Between two shelves of a bookcase stands a leaning divider, against which books rest. It goes in from behind, after the frame is glued.

Zero is the lower shelf's top face at the middle of the case; depths run from the front of the 350 mm deep case. The shelves are 323.6 apart. Each has an upright groove, 8.2 wide and 6.5 deep, centred 100 to the right in the lower shelf and 174.7 in the upper, so the divider leans 13°. The grooves are open at the rear and full width up to depth 18, then end in a 4.1 radius.

On the left, a 6 mm back lies flush with the rear. Its sloping edge stops 3 mm short of the divider's mid-plane.

Allow 200 N of upright load from above, hence 46 N sideways. No groove may show from the front. It will be lacquered white in place; 300 a year.

Since the load comes down upright and the panel leans, the ends need a flat seat and a stop against sliding. Both ends are bevelled at 13°, so they bear flat on the shelves. They are 323.4 mm apart, which leaves 0.2 mm for sliding in and for glue.

Each end has a tongue, 8 mm thick and 6 long, square to the bevel so that it enters an upright groove. It starts 14 mm behind the divider's front edge, and the solid shoulder ahead of it hides the groove's end. The curve at its front is the run-out of a 16 mm cutter.

The panel is 18 mm MDF. A rebate on the upper face, 6 mm in from the rear and 6.5 deep, takes the back with 0.5 mm of play and leaves 11.5 mm of board.

The bevels are parallel, so a tilted saw cuts both, and a wedge on the router presents both tongues at the same angle.

The part in FreeCAD (millimetres):

```python
"""Right divider, lying flat with its rebated face up, its upper end toward +x and its rear toward +y.

The origin is in its mid-plane, halfway between the shelves and 175 mm behind the case's front.
"""

from math import acos, cos, radians, sin

import FreeCAD as App
import Part
from FreeCAD import Vector

DEPTH = 350
HEIGHT = 1800
FRAME = 30  # thickness of the sides, top and bottom
BOARD = 18  # thickness of the shelves and dividers: the next stock sheet above 16
EASE = 1  # radius on the divider's long edges, which holds the lacquer
DIVIDER_SETBACK = 4
TIERS = 5
LEAN = 13  # of the dividers, from upright
TONGUE_W, TONGUE_H = 8, 6
TONGUE_STOP, TONGUE_R = 14, 8  # it starts this far behind the divider's front, with this radius
FIT = 0.2  # for glue: across the groove, and between the divider's shoulders and the shelves
BACK = 6  # thickness; glued into rebates, flush with the rear of the case
LAP = 6.5  # depth of rebates and grooves: a shelf with a back above and below keeps a ledge of 5
PLINTH_H = 45
GLIDE_H = 5
REAR = DEPTH / 2
CASE_Z = GLIDE_H + PLINTH_H
CASE_H = HEIGHT - CASE_Z
TIER = (CASE_H - 2 * FRAME - (TIERS - 1) * BOARD) / TIERS
TONGUE_FRONT = DIVIDER_SETBACK + TONGUE_STOP - REAR


def divider_ends(hand):
    """The two shoulders of a divider that lies flat, each with its origin in the mid-plane."""
    up = Vector(hand * cos(radians(LEAN)), 0, sin(radians(LEAN)))
    middle = Vector(TIER / 2 / up.x, 0, 0) - up * (FIT / 2)
    rearward = Vector(0, 1, 0)
    ends = []
    for end in (-1, 1):
        normal = up * end
        rotation = App.Rotation(rearward, normal.cross(rearward), normal, "ZXY")
        ends.append(App.Placement(middle * end, rotation))
    return ends


hand = 1
rebated = True

panel = Part.makeBox(
    2 * TIER,
    DEPTH - DIVIDER_SETBACK,
    BOARD,
    Vector(-TIER, DIVIDER_SETBACK - REAR, -BOARD / 2),
)
long_edges = [edge for edge in panel.Edges if edge.BoundBox.XLength > TIER]
panel = panel.makeFillet(EASE, long_edges)

sweep = acos((TONGUE_R - TONGUE_H) / TONGUE_R)  # angle of the arc at the tongue's front
for shoulder in divider_ends(hand):
    waste = Part.makeBox(2 * DEPTH, 2 * DEPTH, TIER, Vector(-DEPTH, -DEPTH, 0))
    waste.Placement = shoulder

    side = -TONGUE_W / 2
    start = Vector(TONGUE_FRONT, side, 0)
    on_arc = Vector(
        TONGUE_FRONT + TONGUE_R * sin(sweep / 2), side, TONGUE_R * (1 - cos(sweep / 2))
    )
    arc_end = Vector(TONGUE_FRONT + TONGUE_R * sin(sweep), side, TONGUE_H)
    rear_top = Vector(REAR, side, TONGUE_H)
    rear_foot = Vector(REAR, side, 0)
    outline = Part.Wire(
        [
            Part.Arc(start, on_arc, arc_end).toShape(),
            Part.LineSegment(arc_end, rear_top).toShape(),
            Part.LineSegment(rear_top, rear_foot).toShape(),
            Part.LineSegment(rear_foot, start).toShape(),
        ]
    )
    tongue = Part.Face(outline).extrude(Vector(0, TONGUE_W, 0))
    tongue.Placement = shoulder

    panel = panel.cut(waste).fuse(tongue)

if rebated:
    panel = panel.cut(
        Part.makeBox(2 * TIER, 2 * BACK, 2 * LAP, Vector(-TIER, REAR - BACK, BOARD / 2 - LAP))
    )

result = panel.removeSplitter()
Part.show(result)
```
